The underside of an EV connector's grip, closed after the cable is in. Datum: the grip's axis, x toward the cable, z toward the handle above, mm.
- Joint: along z 0 from x 27 back; in front it drops to (8.5, -23). The handle's wall, 2.5 thick, starts 4 beyond; a soft seal fills the gap.
- The outside continues the handle: half width 19 at x 32 and 52, 20 at x 71, 21 at x 92; underside at z -16, -17, -21, -21.
- A handle boss, 5.8 across with a 2.3 pilot hole, ends at (25.5, 0, 0).
- Behind x 92 both halves form a tail, 37.6 across, to x 111. A collar snaps over it.
- Two jaws bolted on the 17 mm cable, 12 long and 29.6 wide, centred at x 70, must pass a 200 N pull into this part.
- A 4 mm tether ties on here.
- Wet hands, rain, drops; 4,000 a year.

Polycarbonate V0 survives drops and matches the handle; the shape calls for injection moulding, with a 2.5 wall. Below the laps it thickens inward to about 4.5 at the joint, and just in front of the tail to about 4.6, so the outside may sink a little at both, and also under the frames, whose roots are thicker than the wall.

One screw in front and the collar on the tail hold the cover. The screw's boss ends in a stepped cup 4.5 deep: the lower 2 takes the tip of the handle's boss, the wider part above it an O-ring, so the screw hole can't let rain in. A barb on the tail catches the collar.

Three frames cross the inside, about 2.6 thick at their roots, the last about 3.1. The last two stand either side of x 70 and leave about 12.5 at the joint for the 12 mm jaws. The cable's pull goes through the jaws into these frames, not into the crimps. Slots 18.4 wide let the jacket through.

Laps 1.4 thick reach 7 past the joint into the handle. They back the seal and keep the halves in line.

Seven grooves, 2 wide at the sides, about 2.5 underneath and 0.4 deep, give wet fingers a hold. An eye near the tail takes the tether.

The part in CadQuery (millimetres):

```python
"""Grip cover."""

from math import copysign, cos, hypot, radians, sin, tan
import cadquery as cq

WALL = 3
PIN_DRAFT = 0.6
ROOT_R = 1.1  # at the roots of walls, ribs and bosses
SCREW_HOLE = 3.2
HEAD_HOLE = 6
CARRIER_L = 40
RETAINER_T = 2.5
HANDLE_X = CARRIER_L + RETAINER_T
KNEE_X = 110
GRIP_ANGLE = 45
SHELL = 2.5
GRIP_L = 92
GRIP_R = 21
COLLAR_R = 22
TAIL_L = 19
TAIL_R = 18.8
BARB_X = 7
BARB_L = 5
BARB_W = 12
BARB_H = 0.8
FLUTE_X, FLUTE_PITCH, FLUTES, FLUTE_W, FLUTE_DEPTH = 60, 7, 7, 2, 0.4
RING_BORE = 5.5
RING_CORD = 1.5
CUP_H = 2
EYE, EYE_R, TETHER_D = (GRIP_L - 5.5, GRIP_R + 2.5), 4.5, 4  # the tether's eye
COVER_SCREW, SCREW_SEAT = (25.5, 0), 4
CLAMP_X = 70
CLAMP_W = 12
LAP_PLAN, LAP_H, LAP_T, LAP_PLAY = [(30, 15.9), (50, 15.9), (79, 17.1)], 7, 1.4, 0.2  # the cover's lap inside the handle
FRAME_T, FRAME_SLOT = 2.8, 18.4
FRAME_X = [48, *[CLAMP_X + side * (CLAMP_W + FRAME_T) / 2 for side in (-1, 1)]]
GRIP = cq.Location((KNEE_X, 0, 0), (0, 1, 0), GRIP_ANGLE)  # x runs down the grip
HEAD = GRIP.inverse
SECTIONS = [(HANDLE_X, 0, 0, 30.5, 24.5, 31, 2.6, 2), (59, -0.5, 0, 28.5, 24, 29.5, 2.5, 2), (78, -2, 0, 25.5, 23.5, 27, 2.4, 2.2),
            (97, -4, 4, 23, 23, 23.5, 2.3, 2.5), (117, -8, 22, 21, 20.5, 20.5, 2.2, 2.8), (134, -21, 40, 19, 19, 18, 2.2, 2.3),
            (148, -35, GRIP_ANGLE, 19, 20, 19, 2.2, 2.2), (161, -49.5, GRIP_ANGLE, 20, 21, 22, 2.1, 2.1),
            (KNEE_X + GRIP_L * cos(radians(GRIP_ANGLE)), -GRIP_L * sin(radians(GRIP_ANGLE)), GRIP_ANGLE, GRIP_R, GRIP_R, GRIP_R, 2, 2)]
SEAM = [(7, -40), (8.5, -23), (27, 0), (180, 0)]  # the cover's rim, in the grip's x and z


def post(place, d, z, h):
    """A drafted boss or cored hole: d across at level z, narrowing over the signed height h."""
    return cq.Solid.makeCone(d / 2, d / 2 - abs(h) * tan(radians(PIN_DRAFT)), abs(h), cq.Vector(*place, z), cq.Vector(0, 0, h))


def section(row, grow):
    half, above, below, full_above, full_below = row[3:]
    points = []
    for angle in range(0, 360, 15):
        c, s = round(cos(radians(angle)), 9), round(sin(radians(angle)), 9)
        high, power = (above, 2 / full_above) if s > 0 else (below, 2 / full_below)
        points.append(cq.Vector(copysign(abs(c) ** power, c) * (half + grow), copysign(abs(s) ** power, s) * (high + grow), 0))
    return cq.Wire.assembleEdges([cq.Edge.makeSpline(points[16:] + points[:16], periodic=True, parameters=list(range(25)))])


def lofted(rows, grow):
    """A smooth body through the sections, with one more faired in between each two."""
    ends = [[2 * a - b for a, b in zip(rows[0], rows[1])], *rows, [2 * a - b for a, b in zip(rows[-1], rows[-2])]]
    fine = rows[:1]
    for k, row in enumerate(rows[1:]):
        fine += [[(9 * (b + c) - a - d) / 16 for a, b, c, d in zip(*ends[k:k + 4])], row]
    upright = cq.Location(cq.Plane.named("YZ"))
    return cq.Solid.makeLoft([section(row, grow).moved(cq.Location((row[0], 0, row[1]), (0, 1, 0), row[2]) * upright) for row in fine])


def handle_form(grow):
    return lofted(SECTIONS, grow).moved(HEAD)


def under_seam(half=40):
    """All that lies on the cover's side of its rim."""
    outline = [(SEAM[0][0], -150), (SEAM[-1][0], -150), *reversed(SEAM)]
    return cq.Workplane("XZ").polyline(outline).close().extrude(half, both=True)


def turned(points):
    return cq.Workplane("XY").polyline(points).close().revolve(360, (0, 0, 0), (1, 0, 0))


def grip_shell():
    end, bore, catch = GRIP_L + TAIL_L, TAIL_R - SHELL, GRIP_L + BARB_X
    barbs = (  # one on each half
        turned([(catch, TAIL_R - 0.2), (catch + BARB_L, TAIL_R - 0.2), (catch + 1, TAIL_R + BARB_H), (catch, TAIL_R + BARB_H)])
        .intersect(cq.Workplane("XY").box(2 * end, BARB_W, 2 * COLLAR_R))
    )
    tail = turned([(GRIP_L - 18, TAIL_R + 1), (GRIP_L, bore), (end, bore), (end - 0.1, TAIL_R), (GRIP_L, TAIL_R)])
    # the shoulder stands back, so that the collar can pass its catch
    shoulder = turned([(GRIP_L + 0.5, TAIL_R), (GRIP_L + 0.5, GRIP_R + 2), (GRIP_L - 0.4, GRIP_R + 2), (GRIP_L - 0.2, TAIL_R)])
    return cq.Workplane(obj=handle_form(0)).cut(handle_form(-SHELL)).union(tail).cut(shoulder).union(barbs)


# The room in the handle, out to the middle of its wall, where the bosses end.
mid_wall = handle_form(-SHELL / 2)


def lap_form(inset, z, h, taper):
    plan = [(x, inset - y) for x, y in LAP_PLAN] + [(x, y - inset) for x, y in reversed(LAP_PLAN)]
    if taper > 0:
        return cq.Workplane("XY", origin=(0, 0, z)).polyline(plan).close().extrude(h, taper=taper)
    near = cq.Wire.makePolygon([cq.Vector(x, y, z) for x, y in plan], close=True)
    far = near.offset2D(abs(h) * tan(radians(-taper)), "intersection")[0].moved(cq.Location((0, 0, h)))
    return cq.Workplane(obj=cq.Solid.makeLoft([near, far]))


def cover_frames():
    """A lap on each side backs the seal and enters the handle. Three frames prop its roof; the last two trap the cable clamp"""
    props = (
        cq.Workplane("XY", origin=(0, 0, -24))
        .pushPoints([(x, 0) for x in FRAME_X])
        .rect(FRAME_T, 3 * GRIP_R)
        .extrude(48, taper=PIN_DRAFT)
    )
    cable_way = (
        cq.Workplane("YZ")
        .moveTo(FRAME_SLOT / 2, 0)
        .lineTo(FRAME_SLOT / 2 + 0.5, 24)
        .lineTo(-FRAME_SLOT / 2 - 0.5, 24)
        .lineTo(-FRAME_SLOT / 2, 0)
        .threePointArc((0, -FRAME_SLOT / 2), (FRAME_SLOT / 2, 0))
        .close()
        .extrude(GRIP_L)
    )
    bays = (
        lap_form(LAP_T + 0.25, -24, 48, -PIN_DRAFT)
        .translate((-1, 0, 0))
        .union(cq.Workplane("XY", origin=(0, 0, LAP_H)).box(FRAME_X[-1], 2 * GRIP_R, GRIP_R, centered=(False, True, False)))
        .cut(props)
        .union(cable_way)
    )
    # the last frame clears the tail's ramp
    clearance = cq.Solid.makeCone(2 * TAIL_R, TAIL_R - 2 * LAP_PLAY, LAP_PLAN[-1][0] + 1, cq.Vector(0, 0, 0), cq.Vector(1, 0, 0))
    return (
        lap_form(0, 0, 24, PIN_DRAFT)
        .intersect(handle_form(-SHELL - LAP_PLAY))
        .intersect(clearance)
        .union(lap_form(-SHELL, 0, -24, -PIN_DRAFT).intersect(mid_wall))
        .cut(bays)
    )


def frame_root(edge):
    """Whether the edge runs across the grip where a frame meets the wall or a lap, short of the tail's ramp."""
    middle = edge.positionAt(0.5)
    x, y, z = middle.toTuple()
    return (abs(edge.tangentAt(0.5).x) < 0.1 and FRAME_X[0] - FRAME_T < x < FRAME_X[-1] and z < 1
            and hypot(y, z) > FRAME_SLOT / 2 + 1 and mid_wall.isInside(middle))


# finger grip
flutes = cq.Workplane("XZ")
for k in range(FLUTES):
    x = FLUTE_X + (k - (FLUTES - 1) / 2) * FLUTE_PITCH
    top, foot = FLUTE_W / 2, FLUTE_W / 2 + GRIP_R * tan(radians(1))
    flutes = flutes.polyline([(x - top, -WALL), (x - foot, -WALL - GRIP_R), (x + foot, -WALL - GRIP_R), (x + top, -WALL)]).close()
flutes = flutes.extrude(1.5 * GRIP_R, both=True).cut(handle_form(-FLUTE_DEPTH))

# its cup takes the handle's boss and an O-ring
boss = cq.Workplane(obj=post(COVER_SCREW, 2 * HEAD_HOLE, -24, 26.5 + CUP_H)).intersect(mid_wall)
boss_root = cq.selectors.BoxSelector(
    (COVER_SCREW[0] - HEAD_HOLE - 1, -HEAD_HOLE - 1, -25), (COVER_SCREW[0] + HEAD_HOLE + 1, HEAD_HOLE + 1, 0), boundingbox=True
)

cover = grip_shell().intersect(under_seam()).cut(flutes).union(boss)
cover = cover.edges(boss_root).fillet(ROOT_R)
cover = cover.union(cover_frames())
cover = cover.edges().filter(frame_root).fillet(ROOT_R)
cover = cover.union(cq.Workplane("XY", origin=(*EYE, 0)).circle(EYE_R).circle(TETHER_D / 2).extrude(-WALL))
for d, z, h in ((HEAD_HOLE + 0.4, -24, 24 - SCREW_SEAT), (SCREW_HOLE, 0, -SCREW_SEAT), (HEAD_HOLE + 0.1, CUP_H, -CUP_H),
                (RING_BORE + 2 * RING_CORD - 0.3, CUP_H + 2.5, -2.5)):
    cover = cover.cut(post(COVER_SCREW, d, z, h))

result = cover
```
